The shaft turns a steering horn on a tiny servo. Heights are from the lower bearing's thrust face.

- Bearings: bore 1.40, height −1.8 to 0; bore 4.00, 5.7 to 7.45, thrust face at 5.7.
- Driven by a 10-tooth pinion, module 0.2, 25°, shift +0.3, 4 mm away, height 3.4 to 5.6; ratio 3:1, 0.14 N m. Gear room: radius 3.2.
- Below that pinion a wheel of radius 2.98 turns on the same axis, height 2.3 to 3.4.
- End stops: an arc-shaped groove, 1.2 wide at radius 2.15, floor at 2.5, rim at 3.35. Its middle lies opposite the pinion, and it stops the shaft 100° each way from there.
- A sensor's D-hole, 1.4 across, flat 0.35 from the axis, height −3.65 to −2; no play. Its flat faces the middle of the stop groove at mid travel.
- Horn above 7.9: 25-tooth 3.9 mm spline, hub 3 mm deep, M2 screw, 13 N sideways.
- The shop hobs nothing finer than module 0.3. 10,000 a year.

Module 0.2 is too fine for the shop's hob, so the teeth are moulded, and the rest of the shaft comes in the same piece. Metal injection moulded 420 stainless steel can be hardened for the flanks and ground where it runs.

The gear has 30 teeth, 2.1 mm wide, with 0.05 mm of end play under the upper bearing. Above it a 3.99 mm journal leads into a spline 3.25 mm long, tapped M2.

Below, the neighbouring wheel leaves 1.02 mm from the axis, so the neck is 1.8 mm thick, with about 0.1 mm to spare. With the lug on a stop, 37 N at the lower bearing, 4.45 mm from the gear, bends it to 290 MPa; a 0.25 mm fillet softens that corner.

The neck's lower shoulder takes thrust. The 1.39 mm tail has a ground flat 0.36 mm from its axis, which fills the D-hole. A 1 mm lug, 0.85 mm long, hangs from the gear on the same side as the flat and meets the stops.

The model, in CadQuery:

```python
"""Output shaft. Spline, journal, gear, stop lug and the sensor's flat in one moulded piece. Z runs up the shaft; the lower bearing's thrust face, from which the brief counts heights, is at Z = 13.55."""

import math
import cadquery as cq

BOSS_TOP = 21.45
TIP = 24.7
LEAD_IN = 0.15
FLANK_DEPTH = 0.95  # in modules; below it the root is one full radius
OUTPUT_WHEEL = (0.2, 30, 25, -0.3, 0.95, 0.03)  # module, count, pressure angle, shift, addendum, thinning
CLOSE = 0.01
END_PLAY = 0.05
OUTPUT_FACE = 2.1
GEAR_FLOOR = 13.55
OUTPUT_GEAR_Z = 17.1
LUG_D, LUG_L, LUG_R = 1, 0.85, 2.15
SPLINE_D, SPLINE_ROOT, SPLINE_TEETH, SPLINE_LAND, SPLINE_CHAMFER = 3.9, 3.55, 25, 0.07, 0.25  # the 25T 3.9 mm spline of micro servo horns
HORN_D, HORN_PITCH, HORN_TAP_DEEP, HORN_DRILL_DEEP = 2, 0.4, 3.2, 4.4  # ISO metric thread for the horn screw
BOSS_BUSH_BORE = 4
BUSH_BORE = 1.4
JOURNAL_D, TAIL_D = BOSS_BUSH_BORE - CLOSE, BUSH_BORE - CLOSE
NECK_D, NECK_FILLET, NECK_END = 1.8, 0.25, GEAR_FLOOR + END_PLAY
TAIL_END, TAIL_FLAT, TAIL_FLAT_L = 10, 0.36, 1.65  # the flat fills the potentiometer's D-hole without play


def polar(radius, degrees):
    return radius * math.cos(math.radians(degrees)), radius * math.sin(math.radians(degrees))


def level(z):
    return cq.Workplane("XY", origin=(0, 0, z))


def flatted(plane, diameter, flat):
    """A round with one flat, which faces -X at that distance from the axis."""
    r = diameter / 2
    y = math.sqrt(r**2 - flat**2)
    return plane.moveTo(-flat, -y).threePointArc((r, 0), (-flat, y)).close()


def gear(teeth, width):
    """Involute spur teeth with fully rounded roots, the first on +X."""
    m, z, pressure_angle, shift, addendum, thinning = teeth
    alpha, pitch, tip = math.radians(pressure_angle), m * z / 2, m * (z / 2 + shift + addendum)
    base, foot = pitch * math.cos(alpha), pitch - m * (FLANK_DEPTH - shift)
    space = m * (math.pi / 2 - 2 * shift * math.tan(alpha)) + thinning

    def roll(radius):
        return math.acos(base / radius)

    def half_gap(radius):
        return space / (2 * pitch) - math.tan(alpha) + alpha + math.tan(roll(radius)) - roll(radius)

    def point(radius, side):
        return polar(radius, side * math.degrees(half_gap(radius)))

    lean = half_gap(foot) + roll(foot)
    radii = [foot + (tip + 0.05 * m - foot) * (k / 5) ** 1.5 for k in range(6)]
    root = point(foot, 1)[0] - point(foot, 1)[1] * (1 - math.sin(lean)) / math.cos(lean)
    gap = (
        cq.Workplane("XY")
        .moveTo(*point(foot, -1))
        .threePointArc((root, 0), point(foot, 1))
        .spline([point(r, 1) for r in radii[1:]], includeCurrent=True)
        .lineTo(tip + m, 0)
        .lineTo(*point(radii[-1], -1))
        .spline([point(r, -1) for r in reversed(radii[:-1])], includeCurrent=True)
        .close()
        .extrude(width)
        .val()
    )
    gaps = cq.Workplane("XY").polarArray(0, 180 / z, 360, z).eachpoint(lambda loc: gap.moved(loc))
    return cq.Workplane("XY").circle(tip).extrude(width).cut(gaps)


def end_chamfer(radius, top, size):
    """The ring that is cut from the upper end of teeth, so that they slide into mesh."""
    return (
        cq.Workplane("XZ")
        .polyline([(radius - size, top), (radius + size, top), (radius + size, top - 2 * size)])
        .close()
        .revolve(360, (0, 0, 0), (0, 1, 0))
    )


def spline_corners():
    """Straight-sided serrations, the first on +X."""
    step, land = 360 / SPLINE_TEETH, math.degrees(SPLINE_LAND / SPLINE_D)
    corners = [(SPLINE_ROOT, land - step / 2), (SPLINE_D, -land), (SPLINE_D, land), (SPLINE_ROOT, step / 2 - land)]
    return [polar(d / 2, k * step + a) for k in range(SPLINE_TEETH) for d, a in corners]


def drilled(diameter, depth, thread, thread_deep):
    """A blind hole from the origin along -Z, as deep as the drill's 118 degree point; a thread widens its mouth."""
    r = diameter / 2
    mouth = [(thread / 2, 0), (thread / 2, -thread_deep), (r, -thread_deep)]
    return (
        cq.Workplane("XZ")
        .polyline([(0, 0), *mouth, (r, r / math.tan(math.radians(59)) - depth), (0, -depth)])
        .close()
        .revolve(360, (0, 0, 0), (0, 1, 0))
    )


stock = 0.0

tail = (
    flatted(level(TAIL_END), TAIL_D + 2 * stock, TAIL_FLAT + stock)
    .extrude(TAIL_FLAT_L)
    .faces("<Z")
    .edges()
    .chamfer(LEAD_IN + stock)
)
shaft = (
    level(NECK_END)
    .circle(TAIL_D / 2 + stock)
    .extrude(-(NECK_END - TAIL_END - TAIL_FLAT_L))
    .union(level(NECK_END).circle(NECK_D / 2).extrude(OUTPUT_GEAR_Z - NECK_END))
    .union(level(OUTPUT_GEAR_Z).circle(JOURNAL_D / 2 + stock).extrude(BOSS_TOP - OUTPUT_GEAR_Z))
)
neck_corner = cq.selectors.BoxSelector(
    (-NECK_D, -NECK_D, OUTPUT_GEAR_Z - 0.01), (NECK_D, NECK_D, OUTPUT_GEAR_Z + 0.01), boundingbox=True
)
shaft = (
    shaft.edges(neck_corner)
    .fillet(NECK_FILLET)
    .union(gear(OUTPUT_WHEEL, OUTPUT_FACE).translate((0, 0, OUTPUT_GEAR_Z)))
    .union(level(OUTPUT_GEAR_Z).center(-LUG_R, 0).circle(LUG_D / 2).extrude(-LUG_L))  # stop lug
    .union(level(BOSS_TOP).polyline(spline_corners()).close().extrude(TIP - BOSS_TOP))
    .cut(end_chamfer(SPLINE_D / 2, TIP, SPLINE_CHAMFER))
)
if not stock:
    shaft = shaft.cut(drilled(HORN_D - HORN_PITCH, HORN_DRILL_DEEP, HORN_D, HORN_TAP_DEEP).translate((0, 0, TIP)))

result = shaft.union(tail, clean=False)
```
